This pinion sits on the servo that turns the robot's tool. All distances run from the motor's mounting face along its shaft.

The shaft is 22 mm across, with a shoulder at 8, its end at 44, and a 6 × 6 × 25 key centred at 26. An M6 screw with a 30 mm washer goes into the end. The pinion drives a module 2 wheel, 20° pressure angle, 56 teeth, at 2 to 1. The wheel's axis is 84 mm away and its teeth run from 24 to 39. A second wheel on that axis, 116 mm across, starts at 45. Motor and pinion go in together through a 66 mm hole.

Torque is 8.3 N m rated and 19 N m peak, both ways, at up to 3,600 rpm in grease. Yearly need: 600.

Two to one from 56 teeth gives 28 teeth, 60 mm over the tips, which passes the 66 mm hole with 3 mm all round.

The teeth run from 23 to 42 mm, so they cover the wheel and stop 3 mm short of the second one. There a full-size pinion would collide: that wheel comes within 84 − 58 = 26 mm of our axis, and the tips stand at 30. So the last 4 mm is a 36 mm hub. It ends at 46, 2 mm beyond the shaft, and the washer therefore clamps the pinion on the shoulder.

Peak tooth force is 19 / 0.028 = 680 N, about 65 MPa at the root over the wheel's 15 mm. Strength is easy; wear under reversing load is why I choose 16MnCr5, hobbed and case-hardened, with a ground bore.

The part in build123d (millimetres):

```python
"""Twist pinion."""

import math
from collections import namedtuple
from build123d import *

HERE = Location()


def up(z):
    return Pos(0, 0, z)


def polar(radius, angle, centre=(0, 0)):
    return (centre[0] + radius * math.cos(math.radians(angle)), centre[1] + radius * math.sin(math.radians(angle)))


PITCH = {3: 0.5, 4: 0.7, 5: 0.8, 6: 1, 8: 1.25, 10: 1.5, 12: 1.75, 16: 2, 20: 2.5}
TAP_DRILL = {3: 2.5, 4: 3.3, 5: 4.2, 6: 5, 8: 6.8, 10: 8.5, 12: 10.2, 16: 14, 20: 17.5}
LEAD_IN = 0.5
Flat = namedtuple("Flat", "name at length width depth")
Turned = namedtuple("Turned", "outside inside grooves bore_grooves", defaults=((), (), ()))  # rows (d, from, to); d may be a pair, for a cone
Motor = namedtuple("Motor", "flange corner plate body stator brake cap length pilot circle shaft reach shoulder key key_at end torque amps")  # rated N m and A
SMALL = Motor(130, 165, 12, 126, 96, 130, 68, 165, 110, 145, 22, 44, 8, (6, 6, 25), 26, 6, 8.3, 5)  # R, B and T
KEYWAY = {5: 2.3, 6: 2.8, 8: 3.3}  # depth in the hub
SPLINE_PLAY = 0.02
BACKLASH = 0.025
Gear = namedtuple("Gear", "module teeth low high blank key spline backlash", defaults=(0, 0, BACKLASH))  # teeth from low to high; spline: teeth in the bore
PINIONS = {axis: Gear(2, 28, end - 19, end, Turned([(36, SMALL.shoulder, end - 19), (60, end - 19, end)] + [(36, end, 46)] * (end < 46), [(22, SMALL.shoulder, max(end, 46))]), 6)
           for axis, end in (("R", 86), ("B", 64), ("T", 42))}


def spun(profile, at=HERE):
    """A solid of revolution about z from corners (radius, z), or (radius, z, fillet)."""
    with BuildPart() as body:
        with BuildSketch(Plane.XZ):
            add(outlined(profile))
        revolve(axis=Axis.Z)
    return at * body.part


def outlined(corners, radius=0):
    """A face through corners (x, y) or (x, y, fillet); radius rounds all of them."""
    points = [c[:2] for c in corners]
    if sum(a[0] * b[1] - a[1] * b[0] for a, b in zip(points, points[1:] + points[:1])) < 0:
        points.reverse()
    with BuildSketch() as face:
        Polygon(*points, align=None)
        if radius:
            fillet(face.vertices(), radius)
        for x, y, r in (c for c in corners if len(c) == 3):
            fillet(face.vertices().sort_by_distance((x, y, 0))[0], r)
    return face.sketch


def prism(face, low, high, at=HERE):
    return at * up(low) * Solid.extrude(face.faces()[0], (0, 0, high - low))


def oblong(x, y, radius=0):
    return outlined([(x[0], y[0]), (x[1], y[0]), (x[1], y[1]), (x[0], y[1])], radius)


def drilled(holes):
    """What drills, reamers and taps take away."""
    tools = []
    for kind, d, depth, places in holes:
        core = TAP_DRILL[d] if kind == "tap" else d - 0.3 if kind == "ream" else d
        deep = drill_depth(kind, d, depth)
        profile = [(0, 0), (d / 2, 0), (d / 2, -depth)] + [(core / 2, -depth), (core / 2, -deep)] * (core < d) + [(0, -deep - 0.182 * core * (kind != "flat"))]
        tool = spun(profile)
        tools += [place * tool for place in places]
    return tools


def drill_depth(kind, d, depth):
    return depth + (2 * PITCH[d] if kind == "tap" else 1 if kind == "ream" else 0)


def machine(seats=(), holes=()):
    """Cuts seats, flats and holes from the part that is being built."""
    for s in seats:
        corners = [(x * s.length / 2, y * s.width / 2) for x, y in ((-1, -1), (1, -1), (1, 1), (-1, 1))] if isinstance(s, Flat) else None
        if corners:
            add(prism(outlined(corners, 10), 0, s.depth, s.at), mode=Mode.SUBTRACT)
        else:
            mouth = [(s.d / 2, s.depth - 1), (s.d / 2 + 1, s.depth)] if s.fit else [(s.d / 2, s.depth)]
            add(spun([(0, 0), (s.d / 2, 0), *mouth, (0, s.depth)], s.at), mode=Mode.SUBTRACT)
    for group in holes:
        add(drilled([group]), mode=Mode.SUBTRACT)


def contour(rows, way=1):
    """Corners (radius, z) along rows of a turned piece, with a lead-in at each edge. way: 1 outside, -1 inside."""
    ends = [(d if isinstance(d, tuple) else (d, d), low, high) for d, low, high in rows]
    points = []
    for k, ((d0, d1), low, high) in enumerate(ends):
        before = way * (d0 - ends[k - 1][0][1]) if k else 9
        after = way * (d1 - ends[k + 1][0][0]) if k + 1 < len(ends) else 9
        edge = lambda drop: LEAD_IN if d0 == d1 and d0 and drop > 1.5 else 0
        for r, z in ((d0 / 2 - way * edge(before), low), (d0 / 2, low + edge(before)), (d1 / 2, high - edge(after)), (d1 / 2 - way * edge(after), high)):
            if not points or math.dist(points[-1], (r, z)) > 1e-6:
                points.append((r, z))
    return points


def bore_rows(piece):
    """The inside rows of a turned piece, closed with solid metal up to its top."""
    top = piece.outside[-1][2]
    rows = list(piece.inside) or [(0, piece.outside[0][1], top)]
    return rows + [(0, rows[-1][2], top)] * (rows[-1][2] < top)


def grooved(grooves, way=1):
    """way: 1 outside, -1 inside."""
    for d, low, high in grooves:
        add(spun([(d / 2, low), (d / 2 + 4 * way, low), (d / 2 + 4 * way, high), (d / 2, high)]), mode=Mode.SUBTRACT)


def turned(piece, holes=(), at=HERE):
    with BuildPart() as part:
        add(spun(contour(piece.outside) + contour(bore_rows(piece), -1)[::-1], at))
        grooved(piece.grooves)
        grooved(piece.bore_grooves, -1)
        machine(holes=holes)
    return part.part


def block(x, y, z, radius=0):
    return prism(oblong(x, y, radius), *z)


def involute_half(module, teeth, radius, backlash):
    """Half the angle of a tooth at that radius, in degrees."""
    pitch, involute = module * teeth / 2, lambda a: math.tan(a) - a
    pressure = math.radians(20)
    return math.degrees((math.pi * module / 2 - backlash) / 2 / pitch + involute(pressure) - involute(math.acos(min(1, pitch * math.cos(pressure) / radius))))


def toothed(module, teeth, root, tip, backlash):
    """The outline of involute teeth between two radii, one of them on +x."""
    start = max(root, module * teeth / 2 * math.cos(math.radians(20)))
    flank = [(r, involute_half(module, teeth, r, backlash)) for r in (start, (start + tip) / 2, tip)]
    foot, step, edges = flank[0][1], 360 / teeth, []
    for angle in (k * step for k in range(teeth)):
        for way in (1, -1):
            edges.append(Edge.make_three_point_arc(*[polar(r, angle + way * a) for r, a in flank]))
            if start > root:
                edges.append(Edge.make_line(polar(root, angle + way * foot), polar(start, angle + way * foot)))
        edges.append(Edge.make_line(polar(tip, angle - flank[2][1]), polar(tip, angle + flank[2][1])))
        edges.append(Edge.make_line(polar(root, angle + foot), polar(root, angle + step - foot)))
    return Wire(edges)


def tooth_gaps(module, teeth, low, high, backlash):
    """What a hob takes away."""
    pitch = module * teeth / 2
    return prism(Face(Wire.make_circle(pitch + module + 2), [toothed(module, teeth, pitch - 1.25 * module, pitch + module + 0.05, backlash)]), low, high)


def spline_bore(teeth):
    """What a broach takes from a bore on the pitch circle."""
    return toothed(1, teeth, teeth / 2 - 0.3, teeth / 2 + 1.2, -SPLINE_PLAY)


gear = PINIONS["T"]
holes = ()

with BuildPart() as wheel:
    add(turned(gear.blank, holes))
    add(tooth_gaps(*gear[:4], gear.backlash), mode=Mode.SUBTRACT)
    if gear.spline:
        add(prism(Face(spline_bore(gear.spline)), gear.blank.inside[0][1], gear.blank.inside[-1][2]), mode=Mode.SUBTRACT)
    if gear.key:
        bore, low, high = gear.blank.inside[0]
        add(block((0, bore / 2 + KEYWAY[gear.key]), (-gear.key / 2, gear.key / 2), (low, high)), mode=Mode.SUBTRACT)

result = wheel.part
```
